Under the stern of a small underwater vehicle, an add-on frame hangs from the rear rail where two pipes cross. This part fills the space between them and fixes their angle. We need 5,000 a year.

Heights are from the midpoint between the pipes.

- Upper pipe: PVC, 21.3 mm outside, level, axis 15.15 mm above.
- Lower pipe: the same size, level, axis 15.15 mm below, turned 22.5 degrees from the upper one in plan.
- An M5 screw runs vertically through both pipes where their axes cross, and clamps them together.
- Room: 24 mm along the upper pipe, between cut edges of a net.
- Load: the vehicle's 15 N, set down on the add-on frame up to 115 mm to one side.
- Chlorinated pool water.

Two crossed pipes touch at a point and would rock, so each needs a seat across its own direction. A short piece of the same half-inch PVC pipe, stood on end, provides both. It cements to its neighbours, its 21.3 mm fits the 24 mm gap, and its 15.7 mm bore passes the screw.

The piece is sawn 18 mm long. A 21.5 mm seat is cut across each end, 0.2 mm over the pipe's diameter to leave room for cement. The seats are turned 22.5 degrees to each other and cut in one jig, so the jig sets the angle and the builder does not. They leave 9 mm between the pipes, as the axes require. Horns 4.5 mm high remain beside each pipe and stop it from turning.

The load gives 15 x 115 = 1725 N mm. At mid-height the ring is whole, with a modulus of 669 mm³, so the stress is 2.6 MPa.

The part in build123d (millimetres):

```python
"""Saddle, upright as fitted: z = 0 is its lower end, 9 mm below the midpoint between the pipes. The upper pipe runs along y."""

from build123d import *

Y = Vector(0, 1, 0)
PIPE_D, PIPE_WALL = 21.3, 2.8
STOP = 13  # from a fitting's centre to the pipe's end
TIP_STOP = 5
LENGTH, WIDTH, HEIGHT = 210, 160, 96
PRONG = 122
SPLAY = 22.5
STUB = 90
LINK = 85
MAST = 128
SPUR = 80
SADDLE_WEB = 9
SADDLE_SEAT_D = 21.5
PIPE_LENGTHS = {
    "side_rail": LENGTH - 2 * STOP,
    "cross_rail": WIDTH - 2 * STOP,
    "upright": HEIGHT - 2 * STOP,
    "prong": PRONG - STOP - TIP_STOP,
    "stub": STUB - STOP,
    "link": LINK - 2 * STOP,
    "spur": SPUR - STOP,
    "saddle": 2 * SADDLE_WEB,
    "mast": MAST - 2 * STOP,
}


def tube(d, bore, length):
    with BuildPart() as piece:
        with BuildSketch():
            Circle(d / 2)
            Circle(bore / 2, mode=Mode.SUBTRACT)
        extrude(amount=length)
    return piece.part


def pipe(name):
    return tube(PIPE_D, PIPE_D - 2 * PIPE_WALL, PIPE_LENGTHS[name])


SADDLE_SEATS = [Plane((0, 0, (PIPE_LENGTHS["saddle"] + side * (SADDLE_WEB + SADDLE_SEAT_D)) / 2), z_dir=Y.rotate(Axis.Z, turn))
                for side, turn in ((1, 0), (-1, SPLAY))]

with BuildPart() as saddle:
    add(pipe("saddle"))
    with Locations(*SADDLE_SEATS):
        Hole(SADDLE_SEAT_D / 2)

result = saddle.part
```
